- The inner skin of one end wall in a tank that holds tap water for months.
- Behind it stands a flat, painted steel wall, 4 mm thick, which takes the water's push: 5.7 kPa at the bottom.
- It fits between the skins of the two long walls, 1609 mm apart. It stands on the floor's skin and ends level with the rim, 814.5 mm higher, where a capping meets its top edge.
- All its edges must close watertight against those neighbours, which are stainless steel.
- No pipe passes through this wall.
- The welded tank may be up to 3 mm off its nominal size.
- 20 a year.

The wall behind carries the load, so this sheet only has to keep water off painted steel. That asks for corrosion resistance and good seams, not strength. I use 304, the same family as the adjoining skins, so that one TIG seam runs round all of it.

At 1.5 mm the sheet is thick enough to weld without burning through easily, and weighs 1.609 × 0.8145 × 0.0015 × 7930 = 15.6 kg, which two people can lower into the tank.

It is a plain rectangle, 1609 × 814.5, with no holes and no folds. Laser cutting suits the tolerance problem: the blank is cut after the shell has been welded and measured, so the seam gaps stay small. The seams are pickled afterwards to take off the heat tint, and then passivated, since weld heat leaves 304 open to rust.

CAD program (build123d, mm):

```python
"""Near liner, drawn lying flat: x runs along the wall, y up from the floor's skin, z from the steel wall toward the water."""

from build123d import *

Z = Vector(0, 0, 1)
TANK_W = 1800
RIM_Z = 1000
FLOOR_GAP = 80
BASE = 100
BASE_Z = FLOOR_GAP + BASE
POST = 90
SHELL_T, LINER_T = 4, 1.5
SHELL_Z = BASE_Z + SHELL_T
LINER_Z = SHELL_Z + LINER_T
INSIDE = POST + SHELL_T + LINER_T
LEAD_IN = 0.5
hole_table = []  # every drilled hole of the piece last built, for its programs


def block(x0, x1, y0, y1, z0, z1, mode=Mode.ADD):
    with Locations(((x0 + x1) / 2, (y0 + y1) / 2, (z0 + z1) / 2)):
        Box(abs(x1 - x0), abs(y1 - y0), abs(z1 - z0), mode=mode)


def rounds(points, way, d, length, mode=Mode.ADD):
    """Cylinders that start at the points and run along way."""
    with Locations(*[Plane(tuple(p), z_dir=way).location for p in points]):
        Cylinder(d / 2, length, align=(Align.CENTER, Align.CENTER, Align.MIN), mode=mode)


def drilled(points, way, d, depth, **more):
    rounds(points, way, d, depth, Mode.SUBTRACT)
    if more.get("bored") or more.get("reamed"):
        with Locations(*[Plane(tuple(p), z_dir=way).location for p in points]):
            Cone(d / 2 + LEAD_IN, d / 2, LEAD_IN, align=(Align.CENTER, Align.CENTER, Align.MIN), mode=Mode.SUBTRACT)
    if more.get("reamed") and not (more.get("through") or more.get("to_floor")):
        rounds(points, way, d - 0.2, depth + 1, Mode.SUBTRACT)
    hole_table.extend(dict(at=tuple(Vector(p)), way=tuple(way), d=d, depth=depth, **more) for p in points)


def panel(length, width, t, ports=()):
    """A flat sheet from its corner, with holes (x, y, pipe) for tank connectors; the shell's holes are the wider, so that the liner's may stray."""
    block(0, length, 0, width, 0, t)
    for x, y, pipe in ports:
        drilled([(x, y, t)], -Z, pipe.port + (1 if t == LINER_T else 4), t, through=True)


with BuildPart() as sheet:
    panel(TANK_W - 2 * INSIDE, RIM_Z - LINER_Z, LINER_T)

result = sheet.part
```
